An energy chain hangs from the upper tool of a press and moves with it. This part holds the chain's top end.

- It goes under an aluminium tool plate 25 mm thick. The plate's top can be reached when the tool is out.
- The chain's end link is 125 mm wide and stands upright against a vertical face. Its two holes, 6.6 mm, are level, 70 mm apart and 70 mm below the plate. The link then clears the plate by 17 mm.
- Load: the chain and its lines, taken as 100 N with the jerk of stopping.
- The link must not rock sideways as the chain swings.
- Two a year, in a dry hall.

With 100 N the load hardly matters; the link needs a broad, square face at the right height. A folded angle would do, but for two a year a sawn block is less work and stiffer.

I take 6061-T6 bar: 200 mm long, 40 mm deep and 100 mm high. The face backs the link's full width of 125 mm. Two M6 threads, 70 mm apart, lie 70 mm below the top, which leaves 27 mm of metal under them.

Two M8 threads in the top, 140 mm apart, take screws down through the plate. They end well above the M6 pair, and their wide pitch keeps the bracket from rocking. All four threads are blind. The block is sawn and drilled in a jig.

The part in OpenSCAD (millimetres):

```openscad
// Chain bracket, as it hangs: z = 0 is its underside, the tool plate lies on its top at z = 100, and the chain's end link is screwed to the face at y = 20.

$fn = 96;
eps = 0.01;

FRONT = [90, 0, 0];
DOWN = [180, 0, 0];

CHAIN_SCREW = 35;
CHAIN_BRACKET = [200, 40, 100];
BRACKET_SEAT_Z = 30.009;  // the middle of the face that the end link is screwed to

// A blind hole that runs in from its mouth at the origin.
module tapped(size, along, depth) {
    rotate(along)
        translate([0, 0, -eps])
            cylinder(d = size, h = depth + eps);
}

module flat_bar(size) {
    translate([-size[0] / 2, -size[1] / 2, 0])
        cube(size);
}

difference() {
    flat_bar(CHAIN_BRACKET);

    for (side = [-1, 1]) {
        translate([side * 2 * CHAIN_SCREW, 0, CHAIN_BRACKET[2]])
            tapped(8, DOWN, 18);
        translate([side * CHAIN_SCREW, CHAIN_BRACKET[1] / 2, BRACKET_SEAT_Z])
            tapped(6, FRONT, 16);
    }
}
```
